The sleeve holds the bearings of a valve's shaft and seals the shaft where it enters the vacuum. All heights count from the valve's lower face.

- Valve body, at 80 C: a 32 mm bore up to height 101, then a 50 mm bore up to 120. The plate's hub turns just below, up to 86.
- Shaft journal: 19.8 mm, from 88.5 to 108.5. It turns 75 degrees and slides up to 5 mm down from there.
- Two ball guides, 40 mm outside and 30 long, at 104 and 160, with a 26 mm spacer between them.
- Above the body, an insulating plate (120 to 127) and an aluminium base (127 to 185, bore 50) surround it. Little heat may pass into the base.
- A housing with a 50 mm register closes over it at 190.2.
- Seals: FKM O-rings, 2.5 mm cord.
- Load: 30 N m tilting the shaft. Vacuum to 1e-6 mbar, etch gases. 400 a year.

Guides and seals must share one axis, so the outside and both bores are turned in one chucking from 316L, and the guides' 40 mm seat is honed. If that seat ran square into its floor at 104, the hone couldn't overrun and would leave the bore tight just where the lower guide sits. So the bore has an undercut there, 41 mm across, from 104 to 108. The lower guide keeps 26 of its 30 mm of seat, and the wall round the undercut is 4.5 mm.

The guides sit 56 mm apart between centres, so 30 N m loads each with about 540 N.

Two O-rings seal the shaft at 91 and 100, in grooves that squeeze the cord by 12%, low because they slide. A shallow groove between them stores grease. The outer O-ring, towards the body, sits at 95.5, between the two inner ones. At the same height as one of them, only 1.9 mm of metal would remain between the grooves.

From 123 to 179 the outside is waisted from 50 to 45 mm. That leaves a 2.5 mm air gap to the base, so heat climbing from the body has little contact to cross. The wall there is still 2.5 mm. The top ends at 190, flush with the upper guide and 0.2 mm below the housing.

The part in CadQuery (millimetres):

```python
"""Bearing sleeve."""

import cadquery as cq

FACE = 120
BASE_TOP = 185
SHAFT_D = 20
GUIDE_D = 40
GUIDE_L = 30
GUIDES = (104, 160)
UNDERCUT_D, UNDERCUT_TOP = 41, GUIDES[0] + 4  # lets the hone overrun the guides' seat
SLEEVE_D, NOSE_D, NOSE_LOW, SLEEVE_STEP, SLEEVE_TOP = 50, 32, 87, 101, GUIDES[1] + GUIDE_L
WAIST = (45, FACE + 3, BASE_TOP - 6)  # keeps the body's heat from the actuator
SHAFT_SEALS, SLEEVE_SEAL_Z, SMALL_GROOVE_W = (91, 100), 95.5, 3.15
JOURNAL_R = SHAFT_D / 2 - 0.1
SLEEVE_R, NOSE_R, GUIDE_R = SLEEVE_D / 2 - 0.02, NOSE_D / 2 - 0.05, GUIDE_D / 2 + 0.005
SLEEVE_OUTSIDE = [(NOSE_R - 0.7, NOSE_LOW), (NOSE_R, NOSE_LOW + 2), (NOSE_R, SLEEVE_STEP), (SLEEVE_R - 0.5, SLEEVE_STEP),
                  (SLEEVE_R, SLEEVE_STEP + 0.5), (SLEEVE_R, SLEEVE_TOP - 0.5), (SLEEVE_R - 0.5, SLEEVE_TOP)]
SLEEVE_INSIDE = [(GUIDE_R, SLEEVE_TOP), (GUIDE_R, UNDERCUT_TOP), (UNDERCUT_D / 2, UNDERCUT_TOP), (UNDERCUT_D / 2, GUIDES[0]),
                 (SHAFT_D / 2, GUIDES[0]), (SHAFT_D / 2, NOSE_LOW)]
NOSE_GROOVE = (NOSE_D - 4, SLEEVE_SEAL_Z - SMALL_GROOVE_W / 2, SLEEVE_SEAL_Z + SMALL_GROOVE_W / 2)
SHAFT_GROOVES = [(d, z - SMALL_GROOVE_W / 2, z + SMALL_GROOVE_W / 2)  # two seals at 12% squeeze, and a store of grease between them
                 for d, z in (*((2 * JOURNAL_R + 4.4, z) for z in SHAFT_SEALS), (SHAFT_D + 2, SLEEVE_SEAL_Z))]


def neck(d, low, high):
    return cq.Workplane("XY", origin=(0, 0, low)).circle(d / 2 + 5).circle(d / 2).extrude(high - low)


sleeve = (
    cq.Workplane("XZ")
    .polyline(SLEEVE_OUTSIDE + SLEEVE_INSIDE)
    .close()
    .revolve(360, (0, 0, 0), (0, 1, 0))
    .cut(neck(*NOSE_GROOVE))
    .cut(neck(*WAIST))
)
for d, low, high in SHAFT_GROOVES:
    sleeve = sleeve.cut(cq.Workplane("XY", origin=(0, 0, low)).circle(d / 2).extrude(high - low))

result = sleeve
```
